On a starter's fixed post, this piece swings two pawls out when the pulley starts to turn and folds them when it turns back. It also keeps a 16 mm washer, and with it the pulley, on the post. The post has a groove 1.7 mm wide and 8.4 mm in diameter, in which the piece must hold by light friction and slip once the pawls reach their stops. Each pawl carries a 4 mm peg; the two lie opposite each other across the post. Measured from the post's axis, a peg moves from 13.4 mm when folded to 18.5 mm when out, and 10° round the axis relative to the pulley. Engine teeth pass at 24 mm radius. A folded pawl must not be able to fling itself out. It works in grease and dust, and 50,000 are made a year.

Friction, steering and retention can all come from one bent wire. I use 1.5 mm stainless spring steel 301, formed in one plane as a hairpin.

Its two legs curve round the groove from both sides. They are bent 9° closer than they sit, which pinches the post with about 14 N: enough to hold the clip back, yet it slips when the pawls stop.

Beside each peg run two straight ramps with 4.5 mm between them, so the 4 mm peg is driven both ways. The pulley turns 53° before the pegs are fully out. Each ramp begins in a bend of 2.25 mm inside radius, square to the radius, where the folded peg is trapped: a pawl thrown outward can't turn the clip from there.

The hairpin's loop and the wire's free ends lie beyond the pegs' travel. The whole clip stays within 22.6 mm radius, 1.4 mm clear of the teeth.

CAD program (FreeCAD, mm):

```python
"""Spring clip, drawn as it sits in the post's groove. The wire is formed with its legs 9° closer than this, or it would not pinch."""

import FreeCAD as App
import Part
from FreeCAD import Vector
from math import acos, cos, degrees, radians, sin, sqrt

POST_GROOVE_D = 8.4
PIVOT_R = 14
PEG_AT = 7.5
PEG_D = 4
PARKED, PAWL_SWING = -110, 45  # a pawl's angle to the radius through its pivot, and how far it swings out
WIRE_D = 1.5
CLIP_R = 3
CLIP_WAIST_R = 5


def polar(r, angle):
    return Vector(r * cos(radians(angle)), r * sin(radians(angle)), 0)


def path(start, heading, steps):
    """A flat run of straights (a length) and bends (degrees to the left, radius)."""
    at = start
    edges = []
    for step in steps:
        if isinstance(step, tuple):
            turn, r = step
            middle = at + polar(2 * r * sin(radians(abs(turn) / 4)), heading + turn / 4)
            to = at + polar(2 * r * sin(radians(abs(turn) / 2)), heading + turn / 2)
            edges.append(Part.Arc(at, middle, to).toShape())
            heading += turn
        else:
            to = at + polar(step, heading)
            edges.append(Part.LineSegment(at, to).toShape())
        at = to
    return Part.Wire(edges)


PEG_IN, PEG_OUT = (polar(PIVOT_R, 0) + polar(PEG_AT, angle) for angle in (PARKED, PARKED + PAWL_SWING))
CLIP_ARM, RAMP_L = PEG_IN.Length, sqrt(PEG_OUT.Length**2 - PEG_IN.Length**2)


def clip_run():
    """Start, heading and steps of the clip: a hairpin of two like legs, each with one peg's inner ramp, an arc that pinches the post,
    a waist, and the other peg's parking bend and outer ramp. Its loop and its ends lie past the pegs' travel."""
    seat_r, end = (POST_GROOVE_D + WIRE_D) / 2, RAMP_L + PEG_D / 2
    seat = degrees(acos(2 * CLIP_R / (CLIP_R + seat_r)))
    arm = CLIP_ARM - 2 * CLIP_R - (CLIP_R + seat_r) * sin(radians(seat))
    sides = (CLIP_WAIST_R + CLIP_R, CLIP_WAIST_R + seat_r)  # from the waist's centre to peg and post
    at_peg, at_post = (degrees(acos((CLIP_ARM**2 + a**2 - b**2) / (2 * CLIP_ARM * a))) for a, b in (sides, sides[::-1]))
    leg = [(90, CLIP_R), arm, (seat, CLIP_R), (at_post - seat - 90, seat_r), (180 - at_post - at_peg, CLIP_WAIST_R), (at_peg - 180, CLIP_R)]
    return Vector(CLIP_R - CLIP_ARM, end, 0), -90, [end - 2 * CLIP_R, *leg, RAMP_L, (-180, CLIP_R), RAMP_L - 2 * CLIP_R, *leg, end]


start, heading, steps = clip_run()
line = path(start, heading, steps)
d = WIRE_D

profile = Part.Wire([Part.Circle(start, Vector(0, -1, 0), d / 2).toShape()])
result = line.makePipeShell([profile], True, False, 1)
Part.show(result)
```
